A soldering iron leans sideways about one short pivot between its clamp and a bracket. Design that pivot.

- Datum: the flat joint where clamp and bracket meet.
- Clamp side, aluminium: a 7.97 mm hole. The iron's plastic grip begins 11.5 mm from the joint and mustn't be touched. The pivot stays fixed in the clamp.
- Bracket side, aluminium: an 8.03 mm blind hole, 14 deep. The pivot turns here while the lean is set.
- An M4 screw enters the bracket's hole from the side, 7 mm from the joint. It must lock the angle and also keep the pivot from sliding out when slackened a little.
- The tip takes 10 N upward, 20.5 mm in front of the joint and, with the iron upright, 124 mm below the pivot. The iron leans up to 90 degrees.
- 300 needed yearly.

One end must stay put and the other must turn, so the pin is a press fit in the clamp and a running fit in the bracket. It is turned from 303 stainless, 8 mm in diameter and 22 long.

Nine millimetres are knurled and pressed into the clamp, which leaves 2.5 mm to the grip. Thirteen millimetres enter the bracket and stop 1 mm short of the hole's end, so the faces can close.

A groove 4.2 wide and 6.5 in diameter lies 7 mm from the joint. The M4 screw bears on its floor. Slackened, its tip still stands between the groove's walls and holds the pin in. The groove also keeps the screw's marks below the running surface.

The tip's 10 N acts 27.5 mm from the middle of the groove and bends the pin there with 275 N mm at most. With a section modulus of 27 mm³ that is about 10 MPa. With the iron leaning 90 degrees, the same force also twists the pin with 10 × 124 = 1240 N mm, a shear of 23 MPa in the groove. Together they come to about 41 MPa, well below the 200 MPa or so at which 303 yields.

The screw must hold that twist by friction, on the groove's floor at 3.25 mm radius and on the hole's far wall at 4 mm. At a friction of 0.15 it has to press with 1240 / (0.15 × 7.25) = 1140 N, which takes about 0.9 N m. Tightened to 1.5 N m, it holds with a margin of 1.6.

The part in CadQuery (millimetres):

```python
"""Tilt pin. The joint is at z = 0. The knurled end, below it, is pressed into the clamp; the lock screw's tip in the groove keeps the pin in the bracket."""

import cadquery as cq

TILT_D = 8
TILT_IN = 13
TILT_PRESSED = 9
TILT_SCREW = 7
TILT_GROOVE = (6.5, TILT_SCREW - 2.1, TILT_SCREW + 2.1)


def groove(neck, z0, z1):
    return (
        cq.Workplane("XY", origin=(0, 0, z0))
        .circle(neck)
        .circle(neck / 2)
        .extrude(z1 - z0)
    )


pin = (
    cq.Workplane("XY", origin=(0, 0, -TILT_PRESSED))
    .circle(TILT_D / 2)
    .extrude(TILT_PRESSED + TILT_IN)
    .edges("%CIRCLE")
    .chamfer(0.5)
    .cut(groove(*TILT_GROOVE))
)

result = pin
```
